With its door open, a switch box must not let its handle throw the switch to ON. This part senses the door and blocks the handle's dog. Datum: its pivot, seen from above; x to the right, y away from the door.
- Pivot: a 7.8 mm stud with 3.3 mm between plate and head.
- Shut door: inner face at y = -24.5.
- Dog: a 4 mm thick sector of 49 mm radius about (-35, 53). In OFF its leading edge, a radius, points 7.5° anticlockwise of +x. It turns clockwise and must pass freely with the door shut, but stop before 32° with the door open.
- A 4 mm stop pin stands at (17.5, 5).
- An extension spring pulls 12 N toward a pin at (30, -15); it needs 30 mm between its pins, and a 4 mm pin at this end.
- A hand may put 160 N on the 125 mm handle, 20 N m at the dog.
- 2,000 a year.

I block the dog with a strut that pushes nearly straight at the pivot, so the hand's force hardly bends it. The pawl is one flat piece, laser-cut from 3 mm S355, with arms 9 to 10 mm wide round a 20 mm hub.

**Door shut.** The door holds the toe at y = -24.5. The strut then clears the dog's rim by 2.3 mm, at its flank just short of the end.

**Door open.** The spring pulls at 15 mm from the pivot and turns the pawl 20°, until its short finger meets the stop pin. The strut's end now stands 43.6 mm from the handle's shaft and stops the handle after about 25°, 7° before the limit.

The dog pushes with 20,000 / 43.6 = 460 N. This force passes about 6 mm beside the pivot, on the side that presses the finger harder onto its stop, so the pawl can't be pushed away. Where the strut leaves the hub, bending and compression add up to about 70 MPa.

The part in CadQuery (millimetres):

```python
"""Pawl. The shut door presses its toe; set free, its strut stands in the dog's way and its finger on a stop."""

from math import atan2, cos, degrees, hypot, radians, sin
import cadquery as cq


def polar(r, angle):
    return r * cos(radians(angle)), r * sin(radians(angle))


SKIN = 1.5
LEVER_T = 3
PIVOT_D = 8
PIN_D = 4
ROTOR_Y = 79
SHAFT = (-52, ROTOR_Y)
PAWL_AT = (35, -53)
PAWL_W = 9
PAWL_PIN = (0, -15)
PAWL_TOE = -40
PAWL_STRUT = (36, 62)
PAWL_FINGER = (17, -25)
PAWL = (SHAFT[0] + PAWL_AT[0], SHAFT[1] + PAWL_AT[1])


def bar(end, width):
    x, y = end
    return (
        cq.Workplane("XY")
        .center(x / 2, y / 2)
        .slot2D(hypot(x, y) + width, width, degrees(atan2(y, x)))
        .extrude(LEVER_T)
    )


p = cq.Workplane("XY").circle(10).extrude(LEVER_T)
for end in (polar(*PAWL_STRUT), polar(*PAWL_FINGER), (PAWL_TOE, SKIN + PAWL_W / 2 - PAWL[1])):
    p = p.union(bar(end, PAWL_W))
p = p.union(bar(PAWL_PIN, PIN_D + 2 * LEVER_T))

result = (
    p.faces(">Z").workplane(origin=(0, 0, 0))
    .hole(PIVOT_D)
    .faces(">Z").workplane(origin=(0, 0, 0))
    .pushPoints([PAWL_PIN])
    .hole(PIN_D)
)
```
